We need the large wheel of a toothed belt drive that turns a robot's base. It sits on a gearbox input hub; take that hub's end face as datum. The hub is 103 mm across with an 80 mm bore, and has six M5 threads, 12 mm deep, on a 91 mm circle. The belt is HTD 8M, 20 mm wide, and runs from 9 to 29 mm above the face. It comes from a 30-tooth motor pulley 242.9 mm away, which has a flange above the belt only. The wheel must turn 1.6 times slower than the motor. A fixed cable tube, 70 mm in diameter, passes up through the middle. The next casting is 40 mm above the face. Expect 29 N m at peak and 1,875 rpm, in oily air. Volume: 300 a year.

A ratio of 1.6 from 30 teeth gives 48 teeth, so the wheel is 120.9 mm over the tips. I turn it from 6061 aluminium, which keeps the rotating mass low, and mill the grooves.

The toothed face runs from 7 to 31 mm, 24 mm for a 20 mm belt. The motor pulley holds the belt from above, so one 128 mm flange below is enough, and the belt slips on from the top.

A 4 mm spigot centres the wheel in the 80 mm bore. The through bore is 74 mm, which leaves 2 mm all round the fixed tube. Six 5.5 mm holes go through a 12 mm web. At 5 kN a screw and 0.15 friction they hold 6 × 5,000 × 0.15 × 0.0455 = 205 N m, seven times the peak. A 102 mm recess above the web makes room for the heads and lightens the rim.

The part in CadQuery (millimetres):

```python
"""A1 belt wheel."""

import math
import cadquery as cq


def polar(r, angle, x=0, y=0):
    return x + r * math.cos(math.radians(angle)), y + r * math.sin(math.radians(angle))


def bolt_circle(d, count, start=None):
    return [polar(d / 2, (180 / count if start is None else start) + 360 * k / count) for k in range(count)]


FIT = 0.04
CLEARANCE = {3: 3.4, 4: 4.5, 5: 5.5, 6: 6.6, 8: 9, 10: 11, 12: 13.5, 16: 17.5, 20: 22}
GEAR_65 = dict(bore=80, hub_holes=bolt_circle(91, 6))
HTD_8 = dict(pitch=8, under=1.37, depth=3.6, root=2.65, flare=7, tip=0.9)
A1_TEETH = 48
WHEEL_FLANGE = 7
WHEEL_L = 31
WHEEL_WEB = 12


def section(profile):
    """A lathe profile (radius, z, chamfer), with its chamfers laid in."""
    points = []
    for k, (r, z, *broken) in enumerate(profile):
        here = cq.Vector(r, z)
        points += [here + (cq.Vector(*profile[j % len(profile)][:2]) - here).normalized() * broken[0] for j in (k - 1, k + 1)] if broken else [here]
    return [(round(p.x, 3), round(p.y, 3)) for p in points]


def turned(profile):
    return cq.Workplane("XZ").polyline(section(profile)).close().revolve(360, (0, 0, 0), (0, 1, 0))


def off(d, play=FIT):
    """Radius of a spigot that slides into a bore d."""
    return (d - play) / 2


def tip_radius(belt, teeth):
    return round((belt["pitch"] * teeth / math.pi - belt["under"]) / 2, 2)


def wheel_profile(gear, teeth):
    tip, bore = tip_radius(HTD_8, teeth), gear["bore"]
    return [(bore / 2 - 3, WHEEL_WEB, 0.5), (bore / 2 - 3, -4, 0.5), (off(bore), -4, 0.5), (off(bore), 0), (round(tip) + 4, 0, 0.5), (round(tip) + 4, WHEEL_FLANGE, 0.5),
            (tip, WHEEL_FLANGE), (tip, WHEEL_L), (round(tip) - 9, WHEEL_L, 0.5), (round(tip) - 9, WHEEL_WEB)]


def groove_side(belt, teeth):
    """One side of the groove at +x: its bottom, both ends of its flank, the middle of the tip's rounding, and where that meets the rim."""
    rim, along = tip_radius(belt, teeth), cq.Vector(*polar(1, belt["flare"]))
    across, centre = cq.Vector(0, 0, 1).cross(along), cq.Vector(rim - belt["depth"] + belt["root"], 0)
    beside = centre + across * (belt["root"] + belt["tip"])
    flank = math.sqrt((rim - belt["tip"]) ** 2 - beside.dot(across) ** 2) - beside.dot(along)
    low = centre + across * belt["root"]
    tip = beside + along * flank
    outward = tip.normalized()
    points = [centre - cq.Vector(belt["root"], 0), low, low + along * flank, tip + (outward - across).normalized() * belt["tip"], outward * rim]
    return [(p.x, p.y) for p in points]


def belt_teeth(belt, teeth, start, end):
    """The grooves between the teeth, as one set of cutters."""
    side = groove_side(belt, teeth)
    bottom, low, high, middle, rim = side
    _, low_2, high_2, middle_2, rim_2 = [(x, -y) for x, y in side]
    groove = (
        cq.Workplane("XY", origin=(0, 0, start))
        .moveTo(*rim_2)
        .threePointArc(middle_2, high_2)
        .lineTo(*low_2)
        .threePointArc(bottom, low)
        .lineTo(*high)
        .threePointArc(middle, rim)
        .lineTo(rim[0] + 1, rim[1])
        .lineTo(rim_2[0] + 1, rim_2[1])
        .close()
        .extrude(end - start)
        .val()
    )
    return cq.Workplane("XY").polarArray(0, 0, 360, teeth).eachpoint(lambda loc: groove.moved(loc))


gear = GEAR_65
teeth = A1_TEETH

wheel = turned(wheel_profile(gear, teeth))
wheel = wheel.cut(belt_teeth(HTD_8, teeth, WHEEL_FLANGE, WHEEL_L))
wheel = wheel.cut(cq.Workplane("XY").pushPoints(gear["hub_holes"]).circle(CLEARANCE[5] / 2).extrude(WHEEL_WEB))

result = wheel
```
